In a drone's rotor motor, a spring ring preloads the two shaft bearings. This part fills the space between that ring and the rotating bell.

- Datum: the upper face of the upper bearing. The bell's underside is 9.5 mm above it.
- The spring ring lies on the bearing's inner ring. It is 20 mm across and must be held at 1.5 mm high, where it pushes with 60 N.
- The shaft is 15 mm across; the part slips over it and turns with it, at up to 3,600 rpm.
- The bearing's inner ring is 20.4 mm across. Nothing that turns may touch the seal outside it.
- Rotor lift does not pass through here.
- Four per aircraft, 1,600 a year.

What matters here is length: 9.5 mm less the spring's 1.5 mm leaves 8 mm. An error in it changes the preload directly, so both faces are turned square.

The outside is 20 mm, which covers the whole spring ring yet stays inside the 20.4 mm of the inner ring, clear of the seal. The bore is 15.1 mm, loose enough to slip over the shaft but close enough to stay nearly central at 3,600 rpm.

The load is only 60 N on 135 mm² of end face, under 0.5 MPa, so strength doesn't choose the material. 6061-T6 tube is light, turns quickly and needs little boring.

The model, in build123d:

```python
"""Shaft spacer. Its lower face is on z = 0, which lies 1.5 mm above the upper bearing's upper face; z points toward the bell."""

import functools
from build123d import *

BEARING_BORE = 15
BEARING_W = 9
WAVE_H = 1.5
BEARING_Z = (34, 71)
BELL_TOP = 93
BELL_ROOF = 3.5
UP = (Align.CENTER, Align.CENTER, Align.MIN)
cache = functools.cache


def washer(outside, inside, thickness):
    with BuildPart() as ring:
        Cylinder(outside / 2, thickness, align=UP)
        Cylinder(inside / 2, thickness, align=UP, mode=Mode.SUBTRACT)
    return ring.part


SHAFT_SPACER = (20, BEARING_BORE + 0.1, BELL_TOP - BELL_ROOF - BEARING_Z[1] - BEARING_W - WAVE_H)


@cache
def make_shaft_spacer():
    return washer(*SHAFT_SPACER)


result = make_shaft_spacer()
```
